Three of these idler gears pass the drive along outside a toy robot's gearbox. One design must fit all three places.

Each turns on a plastic pin of 4.6 mm that stands on a post. Heights are from the post's top:
- In two places the pin has a head, 5.5 mm across, with its underside at 5.0.
- In the third place there is no head. A coil spring, 5.6 mm outside and 2.2 mm long when fitted, presses on the gear with 0.9 N from a plate at 6.8.
- That plate moves across all three, so nothing may pass 6.8.

Partners, module 0.8 and 20 degrees: 16 teeth at 11.2 mm between centres, from 1.2 to 6.5; 24 teeth at 14.4 mm, from 1.9 up; 26 teeth at 15.2 mm, from 2.2 to 6.7.

Speed is 35 rpm. A stalled motor puts 43 N on a tooth. That makes 150,000 gears a year.

All three centre distances give 12 teeth. At stall the narrowest mesh, with the 26-tooth gear, is 4.1 mm wide: 43 / (4.1 × 0.8 × 0.245) = 54 MPa. That is too much for ABS, so the gear is moulded in acetal, which also runs well on a plastic pin.

It is 6.3 mm long, which keeps it under the moving plate. A recess of 5.9 mm in its top has its floor at 4.6. It swallows the pin's head with room to turn, and in the third place it seats the spring at exactly its fitted length. About 0.9 mm of wall is left between the recess and the tooth roots.

The bore is 4.8 mm at the recess and narrows slightly with draft. Below the teeth lies a flange, 11.6 mm across and 0.85 mm thick, which takes the gate away from the teeth.

The model, in CadQuery:

```python
"""Small gear."""

from math import acos, cos, degrees, pi, radians, sin, tan
import cadquery as cq


def polar(r, angle):
    return (r * cos(radians(angle)), r * sin(radians(angle)))


FIT_DRAFT = 0.6
RUN = 0.2  # play of a running fit, on the diameter
COARSE = 0.8
SMALL = 12
GEAR_PIN_D = 4.6
PIN_HEAD_H = 1.5
PIN_ROOM = 5.9
SMALL_LENGTH = 6.3


def toothed(plane, teeth, module):
    """Involute spur gear, 20 degrees, with a tooth on the x axis, round roots and 0.2 module of backlash in a pair."""
    pitch = module * teeth / 2
    base, tip = pitch * cos(radians(20)), pitch + 0.95 * module
    foot, root = (pitch - depth * module for depth in (0.7, 1.2))
    middle = (foot + tip) / 2
    involute = lambda r: tan(acos(min(base / r, 1))) - acos(min(base / r, 1))
    half = lambda r: degrees(module * (pi / 2 - 0.1) / 2 / pitch + involute(pitch) - involute(r))
    step = 360 / teeth
    outline = plane.moveTo(*polar(foot, -half(foot)))
    for k in range(teeth):
        centre = k * step
        outline = (
            outline.threePointArc(polar(middle, centre - half(middle)), polar(tip, centre - half(tip)))
            .lineTo(*polar(tip, centre + half(tip)))
            .threePointArc(polar(middle, centre + half(middle)), polar(foot, centre + half(foot)))
            .threePointArc(polar(root, centre + step / 2), polar(foot, centre + step - half(foot)))
        )
    return outline.close()


def hole(d, z0, z1, slope=FIT_DRAFT):
    """A cored hole with its mouth at z0."""
    return cq.Workplane("XY", origin=(0, 0, z0)).circle(d / 2).extrude(z1 - z0, taper=slope)


seat = SMALL_LENGTH - PIN_HEAD_H - 0.2
gear = (
    cq.Workplane("XY")
    .circle(11.6 / 2)
    .extrude(0.85)
    .union(toothed(cq.Workplane("XY", origin=(0, 0, 0.85)), SMALL, COARSE).extrude(SMALL_LENGTH - 0.85))
    .cut(hole(PIN_ROOM, SMALL_LENGTH, seat, 0))
    .cut(hole(GEAR_PIN_D + RUN, seat, 0))
)

result = gear
```
